Spread the light of six LEDs evenly behind a small LCD in an electricity meter. Sizes in mm from the centre of the LCD glass, x right, y up.

- The LEDs stand on the circuit board behind, in a row at x -23.1, y -10 to 10, pitch 4, and shine towards +x.
- The glass is 45 × 28. Its visible area is 38.5 wide and 23 high, centred at y -0.5.
- Between the board and the glass there are 3.4 of depth. This also holds a reflector film on the board and a diffuser film under the glass, each 0.2 thick and 40 wide.
- The board is 1.6 thick and has two holes of 2.0 at x 21, y 10 and y -8 to locate the part.
- Indoor use to 55 °C; 50,000 a year.

Light enters at one edge and must leave through the front, evenly over 38.5 mm. Acrylic carries it with little loss, and a polished mould gives faces that keep it inside by reflection.

The plate is 44 × 27 × 3 mm, which puts its edge 1.1 mm from the LED row and leaves 0.4 mm of the depth for the two films. Thirty V-grooves in the back, 0.15 mm deep with 45 degree flanks, each turn a share of the light forward. Less light is left further from the LEDs, so the grooves close up from 2.2 mm apart to 0.7 mm. They span the visible width and stop 1 mm short of the long edges.

Two pegs of 1.6 mm drop into the board's holes with 0.2 mm of play all round. They stand beyond the reflector film, so it needs no holes. The mould is gated on the edge away from the LEDs, where a mark does not disturb the light going in.

The part in FreeCAD (millimetres):

```python
"""Light guide. The LEDs shine into its -x edge. Each V-groove in its back turns a share of the light forward, so they close up as the light thins out."""

import math

import FreeCAD as App
import Part
from FreeCAD import Vector

DRAFT = 0.6
VIEW_W = 38.5
PCB = 1.6
GUIDE_W, GUIDE_H, GUIDE_T, GUIDE_PEGS, PEG_D = 44, 27, 3, [(21, 10), (21, -8)], 1.6
PRISMS, PRISM_DEEP, PRISM_PITCH, PRISM_RATIO = 30, 0.15, 2.2, 0.96


def pad(w, h, z0, z1, r):
    """Rounded rectangle sketched at z0 and extruded to z1, narrowing by the draft."""
    x, y = w / 2 - r, h / 2 - r
    corners = [(x, y), (-x, y), (-x, -y), (x, -y)]
    inset = abs(z1 - z0) * math.tan(math.radians(DRAFT))
    outlines = []
    for z, radius in ((z0, r), (z1, r - inset)):
        arcs = [
            Part.makeCircle(radius, Vector(cx, cy, z), Vector(0, 0, 1), 90 * i, 90 * (i + 1))
            for i, (cx, cy) in enumerate(corners)
        ]
        edges = []
        for i, arc in enumerate(arcs):
            following = arcs[(i + 1) % 4]
            start = arc.valueAt(arc.LastParameter)
            end = following.valueAt(following.FirstParameter)
            edges += [arc, Part.makeLine(start, end)]
        outlines.append(Part.Wire(edges))
    return Part.makeLoft(outlines, True, True)


grooves = [PRISM_PITCH * (1 - PRISM_RATIO ** k) / (1 - PRISM_RATIO) - VIEW_W / 2 for k in range(PRISMS)]
guide = pad(GUIDE_W, GUIDE_H, 0, GUIDE_T, r=0.5)

groove_y = GUIDE_H / 2 - 1
prisms = []
for x in grooves:
    profile = Part.makePolygon([
        Vector(x + PRISM_DEEP, -groove_y, 0),
        Vector(x, -groove_y, PRISM_DEEP),
        Vector(x - PRISM_DEEP, -groove_y, 0),
        Vector(x, -groove_y, -PRISM_DEEP),
        Vector(x + PRISM_DEEP, -groove_y, 0),
    ])
    prisms.append(Part.Face(profile).extrude(Vector(0, 2 * groove_y, 0)))
guide = guide.cut(prisms)

pegs = [Part.makeCylinder(PEG_D / 2, PCB, Vector(x, y, -PCB)) for x, y in GUIDE_PEGS]
guide = guide.fuse(pegs).removeSplitter()

result = guide
Part.show(result)
```
